Design the turning shell of a wheel motor for an indoor robot. It carries the magnets and the tyre round a fixed winding. Measure from the tyre's middle plane, outward positive.

The magnet ring is 108 outside and 24 wide, with its own steel back, centred on the datum. The winding inside it reaches 13.5 outward. A bearing of 35 × 10, whose outer ring turns, sits from 8 to 18. The inner side is closed at −18 by a cover 120 across, with a spigot of 107.94 that enters 2 deep and six M3 screws on a 57 radius. The cover holds a second bearing of the same size, from −21 to −11. A rubber tyre is bonded round the outside, 120 across and 36 wide about the datum. The robot's side wall and lower rim leave room out to 27.

Static load is 230 N; allow three times that on sills. Peak torque is 15 N m. Indoor air, some dust. Yearly need: 6,000.

At 6,000 a year a die pays for this shape, which would otherwise be turned mostly to chips. A380 is enough because the magnet ring brings its own steel back. The outside is drafted 1 degree so the casting leaves the die.

The three fits that set the air gap, namely mouth, magnet seat and bearing seat, are turned in one chucking and so run true to each other. The magnet seat is bored to 12 outward, where about 1 mm of cast wall remains as a shoulder for the ring. The bearing seat is 34.98, tight on the turning ring, in a boss 43 across.

The rim is 6 thick at the mouth, which lets the M3 threads stand in its middle. A 3.5 web closes the outer side at 22 and clears the winding by 5.

CAD program (build123d, mm):

```python
"""Hub."""

import math
from build123d import *

DRAFT = 1
PITCH = {3: 0.5, 4: 0.7, 5: 0.8, 6: 1, 8: 1.25}  # ISO 261 coarse
LEAD_IN = 0.5
HUB_D, HUB_BORE, HUB_Z0, HUB_Z1, HUB_WEB = 120, 108, -18, 22, 3.5
HUB_SCREW_R, HUB_SCREWS, HUB_THREAD, HUB_DRILL = 57, 6, 8, 10
CAST_STOCK = 0.5
BEARING_D = 35
BEARING_W = 10
BEARING_Z = (-21, 8)
BEARING_SEAT_D, BEARING_BOSS_R, BEARING_RELIEF_R = 34.98, 21.5, 15  # N7 for the turning outer rings
MAGNET_W = 24
MAGNET_BORE = 97


def tan(degrees):
    return math.tan(math.radians(degrees))


def turned(*outline):
    """A solid of revolution about z from (radius, z) corners."""
    with BuildPart() as part:
        with BuildSketch(Plane.XZ):
            Polygon(*outline, align=None)
        revolve(axis=Axis.Z)
    return part.part


def rim_radius(z):
    return HUB_D / 2 - (z - HUB_Z0) * tan(DRAFT)


def hub_casting():
    mouth, web, seat, floor = HUB_Z0 - CAST_STOCK, HUB_Z1 - HUB_WEB, BEARING_Z[1], BEARING_Z[1] + BEARING_W
    bore, pocket = HUB_BORE / 2 - 0.3, BEARING_D / 2 - 0.3
    with BuildPart() as casting:
        with BuildSketch(Plane.XZ) as section:
            Polygon((bore, mouth), (rim_radius(mouth), mouth), (rim_radius(HUB_Z1), HUB_Z1), (0, HUB_Z1), (0, floor + 1), (BEARING_RELIEF_R - 0.2, floor + 1),
                    (BEARING_RELIEF_R, floor - CAST_STOCK), (pocket - 0.5, floor - CAST_STOCK), (pocket, seat), (BEARING_BOSS_R, seat), (BEARING_BOSS_R + 0.6, web), (bore - 1, web), align=None)
            fillet([v for v in section.vertices() if v.X > BEARING_BOSS_R and v.Y >= web], 1.5)
        revolve(axis=Axis.Z)
    return casting.part


def seat_bore(d, mouth, floor, inside=0):
    """A bored seat with its lead-in; nothing is cut within the radius inside."""
    lead = math.copysign(LEAD_IN, floor - mouth)
    return turned((inside, mouth), (d / 2 + LEAD_IN, mouth), (d / 2, mouth + lead), (d / 2, floor), (inside, floor))


with BuildPart() as hub:
    add(hub_casting())
    split(bisect_by=Plane.XY.offset(HUB_Z0))
    add(seat_bore(HUB_BORE, HUB_Z0, MAGNET_W / 2, MAGNET_BORE / 2), mode=Mode.SUBTRACT)
    add(seat_bore(BEARING_SEAT_D, BEARING_Z[1], BEARING_Z[1] + BEARING_W), mode=Mode.SUBTRACT)
    with Locations((0, 0, HUB_Z0)), PolarLocations(HUB_SCREW_R, HUB_SCREWS):
        Hole(3 / 2, HUB_THREAD)
        Hole((3 - PITCH[3]) / 2, HUB_DRILL)

result = hub.part
```
